- Holds motor, rotor bearings and driver board of a joint drive in a humanoid's hips and waist. The robot hangs on it by its rear.
- Datum: front face and axis; depths run rearward, angles anticlockwise from one tie screw, seen from the front.
- Front: reducer spigot 72 mm, 1.3 long, with a 0.6 mm O-ring. Six M4 tie screws on 81 mm, every 60° from 0°.
- Bearing sleeve: shank 30.97 mm, bonded at depth 1.5 to 7.5; its 35 mm flange lies behind that.
- Stator: 70 mm, core at depth 13 to 23, windings from 8.5 to 26.3; bonded.
- Driver board: 71.8 mm, front face at 28.5, with a tab 4 mm wide at 120°.
- Rear face at 31.5: six M5 bracket screws on 81 mm from 30°, and two M4 cap screws at 0° and 180°. The cap's rim, 71.96 mm, reaches 1 mm in behind the driver board and centres the cap.
- Load: 150 N m peak; up to 13.5 kN in one M5.
- A fork passes 47 mm from the axis. Beside the hip roll drive, the bracket's foot lies 46 mm from it.
- 250 a year.

Everything in this drive has to share one axis, so the housing is a turned part in 7075. The gear seat and sleeve bore are cut in one chucking and the stator seat in a second.

The outside is 90 mm, 1 mm clear of the bracket's foot and 2 mm inside the passing fork. That leaves a 9 mm wall round the 72 mm rear recess. An M5 thread on the 81 mm circle then has 2 mm of metal on each side, so the circle can hardly move either way. The M5 holes are tapped 15 deep, three diameters, because the bracket's load pulls on them.

Front and rear M4 holes share the angles 0° and 180°. Each is 14.1 deep with its drill point, which leaves 3.3 mm between them.

A floor 6 mm thick carries the bearing sleeve and parts the grease from the motor. The recess for the O-ring is open to the front face, so it is turned with the seat. A notch at 120° takes the board's tab and keeps the angle sensors' zero.

CAD program (build123d, mm):

```python
"""Hip motor housing. Z = 0 is the drive's output face; the housing's front face lies at Z = -45, and its depths run toward -Z."""

import math
from types import SimpleNamespace
from build123d import *

THREADS = {2: (0.4, 2.4, 4.4, 3.8, 1.5), 2.5: (0.45, 2.9, 5, 4.5, 2), 3: (0.5, 3.4, 6, 5.5, 2.5), 4: (0.7, 4.5, 7.6, 7, 3), 5: (0.8, 5.5, 9.2, 8.5, 4), 6: (1, 6.6, 10.6, 10, 5), 10: (1.5, 11, 17, 16, 8)}
PLAY = 0.04
LEAD_IN = 0.3


def module(**sizes):
    m = SimpleNamespace(**{"kind": sizes["name"], "teeth": None, "mount": sizes["tie"], **sizes})  # mount: the thread of the six screws that hold it by its rear
    m.planetary, m.large = bool(m.teeth), m.stator > 70
    m.mesh = -m.ring - m.cup  # where the circular spline or fixed ring gear begins
    m.front = m.mesh - m.spline  # the motor housing's front face
    m.wall = m.front - SPIGOT  # the housing's floor and the rotor's bearing sleeve begin here
    m.room = m.wall - FLOOR  # the motor's room begins here
    m.sleeve_end = m.wall - m.sleeve
    m.stack_top = m.room - 1 - (m.winding - m.stack) / 2
    m.board = m.room - m.winding - 2  # the driver board's face toward the motor
    m.deck = m.board - BOARD_THICK  # and its face toward the cap
    m.end = m.board - 3  # the motor housing's rear face
    m.length = -m.end + m.tie + 2
    m.cap_hole = CAP_HOLE + (4 if m.tube > 10 else 0)
    m.magnet = m.tube + (4 if m.tube < 10 else 5)  # the output encoder ring's outside
    m.seal = (m.tube, m.tube + 4, 3)  # the lip seal between rotor shaft and cable tube
    m.hub = m.seal[1] + 3  # the rotor shaft's spigot for its encoder ring
    m.plug = XT60 if m.large else PICO_LOCK
    m.mouth = m.stator / 2 - 3.7 - m.plug.deep  # the supply socket opens here, toward the middle
    if m.planetary:  # the sun drives stepped planets, which roll in the fixed ring and turn a slightly smaller output ring
        sun, planet, stepped = m.teeth
        fixed, moving = sun + 2 * planet, sun + planet + stepped
        m.pitch, m.out_pitch, m.first_ratio = m.tooth * fixed, m.tooth * moving, 1 + fixed / sun
        m.ratio = round(m.first_ratio / (1 - fixed * stepped / (planet * moving)), 1)
        m.split = (m.wall - m.ring - m.boss) / 2  # between the two rows of teeth
        m.gear = f"compound planetary gear set, module {m.tooth}, sun {sun}, {m.planets} stepped planets {planet}/{stepped}, rings {fixed}/{moving}, case-hardened, {m.ratio:g} to 1, {m.peak} N m peak"
    return m


SPIGOT = 1.5
FLOOR = 6
CAP_HOLE = 16
BOARD_THICK = 1.6
BOARD_KEY = 4
KEY_ANGLE = 120
O_RING_WIDE = 0.85
O_RING_DEEP = 0.45
PICO_LOCK = SimpleNamespace(name="Supply", sold_as="Pico-Lock 2.0 connector, 6 ways, 6.5 A each", wide=17.2, deep=7.6, high=2, grip=3, nose=4, grams=0.4)
XT60 = SimpleNamespace(name="Leg supply", sold_as="XT60PW connector, 30 A, 60 A peak", wide=15.5, deep=18.5, high=8.2, grip=8, nose=7, grams=3.5)
HIP = module(name="Hip", od=90, pcd=81, tie=4, mount=5, ring=12, race=66, pilot=36, out_pcd=52, out=5, seat=72, cup=24, spline=9, pitch=63.5, boss_bore=20, boss_pcd=30, boss_screw=5, boss_pin=(5, 10), boss=4, tube=14, bearing=(20, 27, 4), sleeve=16,
             stator=70, stack=10, winding=19, gap=52, rotor=40, scale=34, driver="Hip driver", ratio=-100, rated=50, peak=150, speed=160, grams=(225, 255, 185, 80), gear_grams=(195, 75, 120),
             motor="frameless torque motor 70 x 10, bore 40, 0.75 N m, 48 V", gear="strain wave reducer, flanged cup set 25, 100 to 1, 67 N m")


def spot(axis, u, v, w):
    return Vector({"x": (w, u, v), "y": (u, w, v), "z": (u, v, w)}[axis])


def polar(radius, angle, about=(0, 0)):
    return about[0] + radius * math.cos(math.radians(angle)), about[1] + radius * math.sin(math.radians(angle))


def circle_of(d, start=30, count=6, about=(0, 0)):
    return [polar(d / 2, start + k * 360 / count, about) for k in range(count)]


def rounded(*corners):
    """An outline through corners (u, v) or (u, v, radius): for each corner, the start, middle and end of its arc."""
    out = []
    for before, here, after in zip(corners[-1:] + corners[:-1], corners, corners[1:] + corners[:1]):
        p, radius = Vector(*here[:2]), here[2] if len(here) > 2 else 0
        a, b = (Vector(*before[:2]) - p).normalized(), (Vector(*after[:2]) - p).normalized()
        half = math.acos(max(-1, min(1, a.dot(b)))) / 2
        run = radius / math.tan(half)
        out.append((p + a * run, p + (a + b).normalized() * (radius / math.sin(half) - radius), p + b * run) if radius else (p,))
    return out


def wrapped(*circles):
    """An outline stretched anticlockwise round circles (u, v, radius); a negative radius makes a hollow, 0 a corner."""
    normals, out = [], []
    for a, b in zip(circles, circles[1:] + circles[:1]):
        normals.append(math.degrees(math.atan2(b[1] - a[1], b[0] - a[0]) - math.acos((a[2] - b[2]) / math.dist(a[:2], b[:2]))))
    for (u, v, radius), start, end in zip(circles, normals[-1:] + normals[:-1], normals):
        sweep = (end - start) % 360 if radius > 0 else -((start - end) % 360)
        out.append(tuple(Vector(*polar(radius, start + sweep * t, (u, v))) for t in ((0, 0.5, 1) if radius else (0,))))
    return out


def sketch(axis, w, outline):
    arcs, edges = [[spot(axis, p.X, p.Y, w) for p in arc] for arc in outline], []
    for arc, following in zip(arcs, arcs[1:] + arcs[:1]):
        if len(arc) == 3:
            edges.append(Edge.make_three_point_arc(*arc))
        if (arc[-1] - following[0]).length > 1e-6:
            edges.append(Edge.make_line(arc[-1], following[0]))
    return Face(Wire(edges))


def rod(axis, a, b, d, at=(0, 0)):
    return Solid.make_cylinder(d / 2, abs(b - a), Plane(spot(axis, *at, min(a, b)), z_dir=spot(axis, 0, 0, 1)))


def pad(axis, a, b, outline, mode=Mode.ADD):
    extrude(sketch(axis, a, outline), abs(b - a), spot(axis, 0, 0, b - a).normalized(), mode=mode)


def pocket(axis, a, b, outline):
    pad(axis, a, b, outline, Mode.SUBTRACT)


def bore(axis, a, b, d, spots=((0, 0),)):
    add([rod(axis, a, b, d, at) for at in spots], mode=Mode.SUBTRACT)


def tapped(axis, a, b, thread, spots, through=False):
    """Tapped from a to b; a blind hole is drilled three pitches deeper."""
    bore(axis, a, b, thread, spots)
    if not through:
        bore(axis, b, b + math.copysign(3 * THREADS[thread][0], b - a), round(thread - THREADS[thread][0], 2), spots)


def chamfered(profile):
    """Points (radius, z) of a turned profile; a third number breaks that corner."""
    out = []
    for before, here, after in zip(profile[-1:] + profile[:-1], profile, profile[1:] + profile[:1]):
        p = Vector(*here[:2])
        out += [p + (Vector(*q[:2]) - p).normalized() * here[2] for q in (before, after)] if len(here) > 2 else [p]
    return [(round(p.X, 4), round(p.Y, 4)) for p in out]


def turned(profile):
    revolve(sketch("y", 0, rounded(*chamfered(profile))), Axis.Z)


def seal_recess(m, face, way):
    """From the seat out to the face, which lies toward way."""
    seat, floor = m.seat / 2 + PLAY / 2, face - way * O_RING_DEEP
    return [(seat, floor), (seat + O_RING_WIDE, floor), (seat + O_RING_WIDE, face)]


def motor_housing_profile(m):
    seat, stator, recess, sleeve = m.seat / 2 + PLAY / 2, m.stator / 2 + PLAY / 2, m.stator / 2 + 1, m.bearing[1] / 2 + 2
    return [*seal_recess(m, m.front, 1), (m.od / 2, m.front, LEAD_IN), (m.od / 2, m.end, LEAD_IN), (recess, m.end, LEAD_IN), (recess, m.board), (stator, m.board, LEAD_IN), (stator, m.stack_top), (stator - 1, m.stack_top), (stator - 1, m.room),
            (sleeve, m.room, LEAD_IN), (sleeve, m.wall, LEAD_IN), (seat, m.wall)]


def board_key(m, angle, play=0):
    return wrapped(*((*polar(m.stator / 2 + reach, angle), (BOARD_KEY - play) / 2) for reach in (-1, 1.5)))


m = HIP

with BuildPart() as housing:
    turned(motor_housing_profile(m))
    pocket("z", m.end, m.board, board_key(m, KEY_ANGLE))
    tapped("z", m.front, m.front - 3 * m.tie, m.tie, circle_of(m.pcd, 0))
    tapped("z", m.end, m.end + 3 * m.mount, m.mount, circle_of(m.pcd))
    tapped("z", m.end, m.end + 3 * m.tie, m.tie, circle_of(m.pcd, 0, 2))

result = housing.part
```
